A servo reads its own angle from a potentiometer under the output gear. We need the small link between them; any lost motion in it shows as error at the horn.

It goes up into a D-shaped pocket in the underside of the steel gear: 5 mm across, flat 1.8 mm from the axis, corner radius 1.1, 2.2 mm deep. At the pocket's mouth the flat has a notch about 2 mm wide, 0.8 mm deep and 1.2 mm high, free for whatever your process leaves behind. From below comes the potentiometer's shaft, 3 mm across with a flat 0.8 mm from its axis, entering 2 mm. The fitter lowers the gear on to it blind, and must be able to pull it off again by hand. The torque is only the sensor's drag. 12,000 a year.

No play, little torque and blind assembly suit a small acetal moulding that yields a little. Its outside follows the pocket, 0.02 mm proud all round, so it is pressed in and stays. The upper edge is chamfered 0.2 mm to start it.

No moulding tolerance would hold a shaft free of play and still let it in by hand. The hole's flat therefore stands 0.1 mm off the shaft's, and two small round ribs reach across the gap and 0.1 mm beyond. They are crushed as the shaft enters and then bear on its flat well apart, which is what stops it turning.

A funnel up to 0.3 mm wider a side than the hole, in the lowest third, finds the shaft. The gate sits low on the outer flat, where the pocket's notch clears its stub. The walls are about 1 mm.

The part in CadQuery (millimetres):

```python
"""Coupler."""

import math

import cadquery as cq

LEAD_IN = 0.3
GRIP = 0.02
RELIEF_H = 0.2  # chamfer of the upper edge
COUPLER_D, COUPLER_FLAT, COUPLER_R, COUPLER_H = 5, 1.8, 1.1, 2.2
CRUSH, CRUSH_D = 0.1, 0.6  # small ribs that give way, and so take up a moulding's tolerance
POT_SHAFT_D = 3
POT_FLAT = 0.8


def d_shape(d, flat):
    y = math.sqrt((d / 2) ** 2 - flat**2)
    return cq.Workplane("XY").moveTo(flat, y).threePointArc((-d / 2, 0), (flat, -y)).close()


coupler = (
    d_shape(COUPLER_D + 2 * GRIP, COUPLER_FLAT + GRIP)
    .extrude(COUPLER_H)
    .edges("|Z")
    .fillet(COUPLER_R + GRIP)
    .faces(">Z")
    .edges()
    .chamfer(RELIEF_H)
)

# Two ribs bear on the flat of the potentiometer's shaft, so that it has no play
ribs = (
    cq.Workplane("XY")
    .center(POT_FLAT - CRUSH + CRUSH_D / 2, 0)
    .pushPoints([(0, -POT_SHAFT_D / 4), (0, POT_SHAFT_D / 4)])
    .circle(CRUSH_D / 2)
    .extrude(COUPLER_H)
)
shaft = d_shape(POT_SHAFT_D, POT_FLAT + CRUSH).extrude(COUPLER_H).cut(ribs)

# A funnel leads the shaft in
funnel = d_shape(POT_SHAFT_D + 2 * LEAD_IN, POT_FLAT + LEAD_IN).extrude(COUPLER_H / 3, taper=30)

result = coupler.cut(shaft).cut(funnel)
```
